Design the moving closure of a vacuum valve. Its sealing face, the datum, lands on a flat steel ring from 248 to 284 mm diameter and must hold a 255 x 5 mm FKM O-ring captive as it lifts. The closure has to pass a 286 mm opening. At 38 mm above the datum it meets a steel bellows, 200 mm outside and 154 mm inside, joined gas-tight, and the shoulder of a 30 mm stem with a 23 mm long M20 x 1.5 end below it. The stem pushes with up to 12.9 kN and pulls with 12.4 kN; air inside the bellows adds 2.5 kN downwards. Everything outside the bellows is in high vacuum, where threads are not allowed. 120 a year, baked at 100 °C.

One piece of 304 plate, turned with its boss, leaves no joint between stem and seal. It is 280 mm across, 3 mm clear of the opening all round.

The O-ring sits in a dovetail 3.9 mm deep, squeezed 22% before metal meets metal. With its lips rounded to 0.4 mm the mouth is about 4.6 mm, so the 5 mm cord stays in. A 10 mm entry hole admits the cutter and lets trapped gas out.

The 200 mm boss rises to 38 mm. Its thread is 26 mm deep and the drilling 29 mm, leaving 9 mm of solid metal towards the vacuum. A groove below its top edge leaves a lip 1.2 mm thick and 3 mm deep, thin enough for an edge weld to the bellows.

Between boss and rim the plate is 20 mm thick. With 15.4 kN carried at its rim, it bends at about 15 MPa.

The part in build123d (millimetres):

```python
"""Disc."""

from math import radians, tan
from build123d import *

EDGE = 0.5
DISC_D, DISC_T, DISC_RIM_D, DISC_RIM_H, DISC_R = 280, 20, 266, 22, 3
DISC_H, DISC_TAP, DISC_DRILL = 38, 26, 29  # boss on its back and the stem's blind thread
DOVETAIL_MOUTH, DOVETAIL_DEPTH, DOVETAIL_ANGLE, DOVETAIL_R = 4, 3.9, 60, 0.4  # mouth before its lips are rounded
DOVETAIL_ENTRY_D = 10  # lets the cutter in, the trapped gas out and a pick under the ring
BELLOWS_D = 200
LIP_T, LIP_GROOVE_W, LIP_GROOVE_D = 1.2, 3, 194  # weld lips for the bellows
STEM_THREAD = 20
STEM_PITCH = 1.5
SEAT_SEAL, SEAT_CORD = 255, 5
SEAT_CIRCLE = SEAT_SEAL + SEAT_CORD
DOVETAIL_FLOOR = DOVETAIL_MOUTH + 2 * DOVETAIL_DEPTH / tan(radians(DOVETAIL_ANGLE))
DOVETAIL = [(SEAT_CIRCLE - DOVETAIL_MOUTH, 0), (SEAT_CIRCLE + DOVETAIL_MOUTH, 0),
            (SEAT_CIRCLE + DOVETAIL_FLOOR, DOVETAIL_DEPTH), (SEAT_CIRCLE - DOVETAIL_FLOOR, DOVETAIL_DEPTH)]
CUT = Mode.SUBTRACT


def turned(section, mode=Mode.ADD):
    """Revolves a half section of (diameter, z) about the Z axis."""
    with BuildSketch(Plane.XZ) as half:
        Polygon(*[(d / 2, z) for d, z in section], align=None)
    revolve(half.sketch, Axis.Z, mode=mode)


def ring(outside, bore, z, height, mode=Mode.ADD):
    """A ring, or with no bore a disc, from z upward."""
    turned([(bore, z), (outside, z), (outside, z + height), (bore, z + height)], mode)


def rims(piece, *places):
    """The circular edges at the given (diameter, z)."""
    return [edge for edge in piece.edges().filter_by(GeomType.CIRCLE) for d, z in places
            if abs(edge.radius - d / 2) < 0.01 and (edge.arc_center - Vector(0, 0, z)).length < 0.01]


with BuildPart() as disc:
    ring(DISC_D, 0, 0, DISC_RIM_H)
    ring(DISC_RIM_D, 0, DISC_T, DISC_RIM_H, CUT)
    ring(BELLOWS_D, 0, 0, DISC_H)
    ring(BELLOWS_D, LIP_GROOVE_D, DISC_H - LIP_T - LIP_GROOVE_W, LIP_GROOVE_W, CUT)
    fillet(rims(disc, (DISC_D, DISC_RIM_H)), DISC_R)
    chamfer(rims(disc, (DISC_D, 0)), EDGE)
    turned(DOVETAIL, CUT)
    fillet(rims(disc, *DOVETAIL[:2]), DOVETAIL_R)
    with Locations((SEAT_CIRCLE / 2, 0, DOVETAIL_DEPTH / 2)):
        Cylinder(DOVETAIL_ENTRY_D / 2, DOVETAIL_DEPTH, mode=CUT)
    with Locations((0, 0, DISC_H)):
        Hole(STEM_THREAD / 2, DISC_TAP)
        Hole((STEM_THREAD - STEM_PITCH) / 2, DISC_DRILL)

result = disc.part
```
